In a bench chiller, a cold plate is clamped between two heat sinks. This part insulates the plate's exposed ends. Positions are from the centre of an end face.

- Cover the end face, 92 x 15 mm, and the 3 mm insulation on each side.
- Close the gap to the sinks, whose flat faces lie 11 mm above and below.
- Fittings stand 22.5 mm left and right, 1 mm low. At the rear, 10 mm round collars with 21 mm hose insulation butted on; at the front, hexagonal sensor heads 7 and 10 mm across flats, which stand 6 and 8 mm off the face.
- Eight 1.5 mm leads pass out 6.5 and 38.5 mm left and right, 10.2 mm up and down.
- A windowed sheet duct stands 9.3 mm off the face.
- Plate at 10 C, air at 25 C, dew point 16.7 C: no condensation. Sinks at 55 C.
- Two per chiller, 6,000 a year.

Damp air must not reach the plate, so I use closed-cell foam with an adhesive back, die cut from sheet. It needs no mould.

Thickness follows from the dew point. Taking 0.038 W/mK for the foam and 8 W/m2K to the air, 5 mm gives a skin of 10 + 15 x 0.13 / (0.13 + 0.125) = 17.6 C. With 3 mm it would be about 16 C and mist. This is an estimate, to be tested. It leaves 4.3 mm to the duct.

The piece is 98 mm wide and 22.5 mm high, so the sinks squeeze it by 0.5 mm and close both long edges. The leads press into those edges, which need no notches.

Two 10 mm holes suit both ends, so one die serves. They fit the collars without clearance, and the larger sensor's corners press into the foam. The smaller sensor leaves a gap of 1 to 1.5 mm, where the bare plate would mist. Both sensor heads are about as cold as the plate and stand 1 and 3 mm out of the foam, so they would mist too.

At the front I therefore cover each head, and the gap, with two layers of 3 mm self-adhesive closed-cell foam tape. Round the larger head a third piece, with a 10 mm hole, goes on first and brings the foam up level with the head, so the two layers lie flat there. The pieces are 22 mm square, so they reach from sink to sink, lap the foam by at least 4 mm and clear the eight leads. Each is slit to its middle for the sensor's own leads, and the slits of the two layers point opposite ways. Those leads carry the cold out too, so the tape also wraps their first 20 mm.

By the same sum, 6 mm of tape gives a skin of 10 + 15 x 0.16 / (0.16 + 0.125) = 18.4 C. Where it stretches to 5 mm, 17.6 C is left. This too is to be tested. The covers stand 12 and 14 mm off the face, which is more than the room behind the duct, so the tape goes on through the duct's window, once the plate is in place.

The model, in OpenSCAD:

```openscad
// End foam. From sink to sink, snug round the barbs and the larger sensor, loose round the smaller one.
// At the front, foam tape covers both sensors and the gap.
// It is drawn lying flat: z = 0 sticks to the end face, and y points up in the chiller.

$fn = 96;
eps = 0.01;

SIDES = [-1, 1];
PLATE_W = 92;
PLATE_T = 15;
SEAT_DEEP = 0.5;
MODULE_T = 4;
MODULE_PITCH = 45;
BARB_Z = -1;
PLATE_PORTS = [for (s = SIDES) s * MODULE_PITCH / 2];  // barbs in the rear edge, thermistor and cut-out in the front one
SINK_Z = PLATE_T / 2 - SEAT_DEEP + MODULE_T;
FOAM_T = 5;
THIN_FOAM = 3;

module rounded_rectangle(w, h, r) {
    offset(r = r)
        square([w - 2 * r, h - 2 * r], center = true);
}

difference() {
    linear_extrude(FOAM_T)
        rounded_rectangle(PLATE_W + 2 * THIN_FOAM, 2 * SINK_Z + 0.5, 0.5);
    for (x = PLATE_PORTS)
        translate([x, BARB_Z, -eps])
            cylinder(r = 5, h = FOAM_T + 2 * eps);
}
```
